A framed glass door, 380 mm high and 18 mm thick, turns on steel pivots at top and bottom, with ribbed 8 mm shanks 40 mm long that are pressed into the upright on its hinge side. The pivots stand in the middle of the thickness, 20 mm from the side of the opening, and the door's edge keeps 3 mm from that side; at the stop, 100 N on the door's free edge pushes each pivot sideways with 650 N. Cross rails join the upright's inner edge with 6 mm dowels, 18 and 30 mm from each end. The pane's edge comes 39 mm from the door's outer edge and 39 mm from its top and bottom, overlaps the frame by 6 mm, and needs 12 mm of depth from the rear for its rubber channel and a square-ended bead, whose 20 mm brads go in 3 mm from the rear, 40 and 120 mm above and below the middle; 6,000 uprights are needed a year.

Shanks pressed into the end of the piece could split soft wood, so I use beech, 45 x 18 mm, with the grain running upright. The pivot holes are 7.9 mm, to grip the ribs, and 41 mm deep. They lie 17 mm from the outer edge and leave 5 mm of wood in front and behind. Over the whole shank, 650 N averages 2 MPa; at the hole's mouth it is about five times that, because the push acts outside the wood. Those 10 MPa are about as much as beech bears across the grain, so the mouth may dent, and the 5 mm wall could split: a sample with its pivots pressed in must take 650 N before the uprights are made.

The rebate for the glass is 8 mm wide, which gives the 6 mm overlap and 2 mm of play, and leaves a 6 mm lip in front. It stops 37 mm from each end, so the wood round the rail dowels stays whole. The cutter relieves its corners, so that the bead's square ends fit.

The outer front edge has a 1 mm chamfer. That corner swings past the side of the opening, and clears it by 1.2 mm.

The model, in OpenSCAD:

```openscad
// Hinge stile.

$fn = 96;

BOARD = 18;  // square edges are sanded off by 0.4 before painting, and drawn sharp
MID = BOARD / 2;
OPENING_H = 386;  // of the doors
CUTTER_R = 3;  // of the cutter that relieves the rebate's corners
GAP = 3;  // round each front
EASE = 1;  // the chamfer on its edges
DOOR_H = OPENING_H - 2 * GAP;
PIVOT_IN = 20;  // from the side of the opening
HEEL = PIVOT_IN - GAP;
STILE = 45;
REBATE_W = 8;
REBATE_D = 12;
PANE_H = DOOR_H - 2 * (STILE - REBATE_W);
PANE_BEVEL = 18;
PANE_BEVEL_D = 1.5;
PANE_T = 4;
PANE_PLAY = 2;
GASKET_T = 1.5;
PANE_LAP = REBATE_W - PANE_PLAY;
GASKET_SLOT = PANE_T - PANE_BEVEL_D * (PANE_BEVEL - PANE_LAP) / PANE_BEVEL;  // the channel grips the glass on its bevel, where it is thinner
BEAD_T = REBATE_D - GASKET_SLOT - 2 * GASKET_T;
BEAD_Y = MID - BEAD_T / 2;
RELIEF_IN = 2;  // the cutter runs this near to each corner of the rebate, so that the beads fit in
BRAD_L = 20;
BRAD_PILOT = 1;
LONG_BRADS = [-120, -40, 40, 120];
SMALL_DOWEL_D = 6;
DOWEL_FACE = 12;
STILE_DOWEL_Z = [18, 30];  // from the door's top and bottom
SLEEVE_D = 8;
SLEEVE_L = 40;
SLEEVE_GRIP = 0.1;
EPS = 0.01;  // overlap of the cutters with the faces that they open

// A hole from the origin down.
module drill(d, depth) {
    translate([0, 0, -depth])
        cylinder(d = d, h = depth + EPS);
}

module sleeve_holes(x) {
    for (m = [1, 0])
        mirror([0, 0, m])
            translate([x, 0, DOOR_H / 2])
                drill(SLEEVE_D - SLEEVE_GRIP, SLEEVE_L + 1);
}

// Stock of the glass doors' frames: along z, outer edge at x = 0, face to -y.
module frame_bar(length) {
    linear_extrude(length, center = true)
        polygon([
            [0, MID],
            [0, EASE - MID],
            [EASE, -MID],
            [STILE - EASE, -MID],
            [STILE, EASE - MID],
            [STILE, MID]
        ]);
}

module rebate() {
    translate([0, MID + EPS, 0])
        rotate([90, 0, 0])
            linear_extrude(REBATE_D + EPS) {
                translate([STILE, 0])
                    square([2 * REBATE_W, PANE_H], center = true);
                for (s = [-1, 1])
                    translate([STILE - REBATE_W + RELIEF_IN, s * (PANE_H / 2 - RELIEF_IN)])
                        circle(CUTTER_R);
            }
}

module stile() {
    difference() {
        frame_bar(DOOR_H);
        rebate();

        // dowels
        for (s = [-1, 1], z = STILE_DOWEL_Z)
            translate([STILE, 0, s * (DOOR_H / 2 - z)])
                rotate([0, 90, 0])
                    drill(SMALL_DOWEL_D, DOWEL_FACE + 0.5);

        // brads
        for (z = LONG_BRADS)
            translate([STILE - REBATE_W, BEAD_Y, z])
                rotate([0, 90, 0])
                    drill(BRAD_PILOT, BRAD_L / 2);
    }
}

difference() {
    stile();
    sleeve_holes(HEEL);
}
```
